This disc joins a slewing bearing above to two pivot lugs below, in a steered drive unit. Each lug passes up to 47 kN. Datum: steering axis and underside; angles from x.

- Bearing ring on top: bore 300, outside 370, 20 M10 threads on a 326 circle, first at 9°. It must be centred.
- Lug feet below: 160 × 40, centred at y = ±109.6. M12 screws come up at x = ±64, 8 mm dowels at x = ±36.
- Stop dog on top: M10 at radius 207, 216° and 234°.
- Flag on top: M5 at radius 233.4, 226.6° and 233.4°.
- Encoder bracket below: M6 at radii 198 and 218, 105°.

Eleven leads up to 9 mm thick rise through the middle and flex as it steers. Rarely, tilt stops push up with 50 kN at each of x = 173, y = ±112, or the same at −x. Tyres pass at radius 244. 200 a year, dimensions in mm.

Load enters near the bearing ring, so a flat plate is enough. Taking a strip as long as the lug foot, a lug gives 47 kN × 40 mm over 160 × 16²/6 mm³, about 275 MPa. The tilt stops bend the rim past the bearing ring by a similar amount. Both are under the yield of S355 but leave little to spare, so 16 mm is the least I would use.

The blank is laser-cut and faced down on both sides of a ring-shaped spigot. This stands 6 mm high and measures 299.8 mm, to centre the bearing in its 300 mm bore.

The 480 mm outside leaves metal round the flag's screws and 4 mm to the tyres. A 120 mm hole passes the leads, and its lower edge is rounded to 4 mm where they bend. The lugs' dowel holes are blind, 10 mm deep, and reamed; the screws for lugs, dog, flag and bracket have threads right through.

The model, in build123d:

```python
"""Disc. Its spigot centres the inner ring of the slewing bearing; the leads bend over the rounded lower edge of its hole."""

from math import atan2, cos, degrees, hypot, radians, sin
from build123d import *

LEAD_IN = 1
CLEAR = {3: 3.4, 4: 4.5, 5: 5.5, 6: 6.6, 8: 9, 10: 11, 12: 13.5}
FRAME_Y = 165
CABLE_WAY_D = 120
CABLE_EDGE_R = 4
BLOCK_T = 32
DOWEL_D = 8
BUSH_FLANGE_T = 3
PIVOT_END_PLAY = 0.4
LUG_T = 40
LUG_FACE_Y = FRAME_Y - BLOCK_T - PIVOT_END_PLAY - BUSH_FLANGE_T
LUG_Y = LUG_FACE_Y - LUG_T / 2
LUG_SCREW_X = 64
LUG_DOWEL_X, DISC_DOWEL_DEPTH = 36, 10
DISC_D = 480
DISC_T = 16
SPIGOT_H, SPIGOT_WALL, SPIGOT_PLAY = 6, 5, 0.2
RING_BORE = 300
INNER_PCD = 326
OUTER_PCD = 414
RING_HOLES = 20
INNER_HOLE_START = 9
DOG_ANGLE = 45
FLAG_ANGLE = 230
FLAG_SCREW_R, FLAG_SCREW_SPAN = 233, 28
ENCODER_ANGLE = 105
BRACKET_SCREW_R = (198, 218)


def polar(r, angle):
    return r * cos(radians(angle)), r * sin(radians(angle))


def bolt_circle(pcd, count, start=0):
    return [polar(pcd / 2, start + 360 * i / count) for i in range(count)]


def four_corners(x, y):
    return [(x, y), (-x, y), (-x, -y), (x, -y)]


def chamfered(corners):
    """Plain points from (r, z) corners; a third number is that corner's chamfer."""
    points = []
    for i, (r, z, *size) in enumerate(corners):
        for other in (corners[i - 1], corners[(i + 1) % len(corners)]) if size else ():
            share = size[0] / hypot(other[0] - r, other[1] - z)
            points.append((r + (other[0] - r) * share, z + (other[1] - z) * share))
        if not size:
            points.append((r, z))
    return points


def half_section(corners):
    with BuildSketch(Plane.XZ) as section:
        Polygon(*chamfered(corners), align=None)
    return section.sketch


LUG_SCREW_SPOTS, LUG_DOWEL_SPOTS = four_corners(LUG_SCREW_X, LUG_Y), four_corners(LUG_DOWEL_X, LUG_Y)
INNER_SCREW_SPOTS = bolt_circle(INNER_PCD, RING_HOLES, INNER_HOLE_START)
DOG_HOLES, DOG_SCREW_SPOTS = ([polar(OUTER_PCD / 2, middle + side * 180 / RING_HOLES) for side in (-1, 1)] for middle in (0, DOG_ANGLE + 180))
FLAG_HOLES = [(FLAG_SCREW_R, side * FLAG_SCREW_SPAN / 2) for side in (-1, 1)]
FLAG_SCREW_SPOTS = [polar(hypot(x, y), FLAG_ANGLE + degrees(atan2(y, x))) for x, y in FLAG_HOLES]
BRACKET_SCREW_SPOTS = [polar(r, ENCODER_ANGLE) for r in BRACKET_SCREW_R]
SPIGOT_D = RING_BORE - SPIGOT_PLAY
SPIGOT_BORE = RING_BORE - 2 * SPIGOT_WALL

top = DISC_T + SPIGOT_H
with BuildPart() as disc:
    revolve(half_section([(CABLE_WAY_D / 2, 0), (DISC_D / 2, 0), (DISC_D / 2, DISC_T, LEAD_IN), (SPIGOT_D / 2, DISC_T), (SPIGOT_D / 2, top, LEAD_IN),
                          (SPIGOT_BORE / 2, top), (SPIGOT_BORE / 2, DISC_T), (CABLE_WAY_D / 2, DISC_T, LEAD_IN)]))
    fillet(disc.edges().group_by(Axis.Z)[0].sort_by(SortBy.LENGTH)[0], CABLE_EDGE_R)
    with Locations(Plane.XY.offset(DISC_T)):
        for spots, d in ((INNER_SCREW_SPOTS, CLEAR[10]), (FLAG_SCREW_SPOTS, 5), (BRACKET_SCREW_SPOTS, 6), (DOG_SCREW_SPOTS, 10), (LUG_SCREW_SPOTS, 12)):
            with Locations(*spots):
                Hole(d / 2)
    with Locations(*LUG_DOWEL_SPOTS):
        Hole(DOWEL_D / 2, DISC_DOWEL_DEPTH)

result = disc.part
```
